Twenty of these a year carry the wheels of a skid-steered rover. Each holds two flanged ball bearings, 8 x 22 x 7 mm with a 25 x 1.5 flange, in a box rail 25 mm wide and 50 high with 3 mm walls. Both walls have a 28 mm hole on the axle line, and the inner wall has four M3 threads on a 39 mm circle, at 45° to the vertical. Measured outward from the rail's inner face, the middle of a 100 mm wheel is at 43.5 mm and its nearest face at 30. The tread brings 50 N upward and 42 N sideways, and on two of the four axles a chain pulls rearward with 90 N, 35 mm inboard of the rail's inner face. The inboard bearing locates the axle; the outboard one must be free to slide, so that clamping the axle's spacers doesn't load the balls. The spacer between the two holds the outboard one's flange 0.4 mm clear of the part.

A 3 mm wall is too thin to seat a 7 mm bearing, and two walls bored separately wouldn't line up. One turned piece through both walls solves both problems.

- It is 6061-T6, with both seats finished in one chucking so that they share an axis.
- The pilot is 27.97 mm in diameter and reaches the rail's outer face. Both walls carry it, so the screws hardly feel the wheel's tilting load.
- The bearings sit at its two ends, about 26 mm apart. The outer one then takes (50 x 46.5 + 42 x 50) / 26.4 = 168 N from the wheel, and the inner one 90 x 58.4 / 26.4 = 199 N from the chain. Both are little for this size.
- The inboard seat is 21.99 mm, a light press. The last 7 mm outboard are 22.02, so that bearing slides.
- The flange is 48 mm across, inside the rail's height, and 5 mm thick, with four clearance holes for M3.

The part in FreeCAD (millimetres):

```python
"""Bearing block. z points outward; the flange's inboard face lies on z = 0, and the rail's inner face at z = 5."""

import math
import FreeCAD as App
import Part
from FreeCAD import Vector

Z = Vector(0, 0, 1)
CLEAR = {2: 2.4, 3: 3.4, 4: 4.5, 5: 5.5}  # clearance holes, ISO 273 medium
LEAD_IN = 0.5
RAIL_W = 25
WALL_THREAD = 3  # M3 in the walls of the tubes, one diameter deep
BEARING_W = 7
BEARING_SEAT = 21.99  # M7, a light press for the inboard bearing
FLOAT_SEAT = 22.02
BLOCK_FIT = 27.97
BLOCK_FLANGE_D = 48
BLOCK_FLANGE = 5
BLOCK_BOLT_R = 19.5
BLOCK_L = RAIL_W + BLOCK_FLANGE
BLOCK_BOLTS = [(BLOCK_BOLT_R * math.cos(math.radians(a)), BLOCK_BOLT_R * math.sin(math.radians(a))) for a in (45, 135, 225, 315)]


def rods(d, length, points):
    return [Part.makeCylinder(d / 2, length, Vector(*p), Z) for p in points]


def turned(*profile):
    """Revolves (diameter, z) points about the z axis."""
    points = [Vector(d / 2, 0, z) for d, z in profile]
    half = Part.Face(Part.makePolygon(points + points[:1]))
    return half.revolve(Vector(0, 0, 0), Z, 360)


c = LEAD_IN
block = turned((BEARING_SEAT + 2 * c, 0), (BLOCK_FLANGE_D, 0), (BLOCK_FLANGE_D, BLOCK_FLANGE), (BLOCK_FIT, BLOCK_FLANGE), (BLOCK_FIT, BLOCK_L - c),
               (BLOCK_FIT - 2 * c, BLOCK_L), (FLOAT_SEAT + 2 * c, BLOCK_L), (FLOAT_SEAT, BLOCK_L - c), (FLOAT_SEAT, BLOCK_L - BEARING_W), (BEARING_SEAT, BLOCK_L - BEARING_W), (BEARING_SEAT, c))
block = block.cut(rods(CLEAR[WALL_THREAD], BLOCK_FLANGE, [(x, y, 0) for x, y in BLOCK_BOLTS]))

result = block
Part.show(result)
```
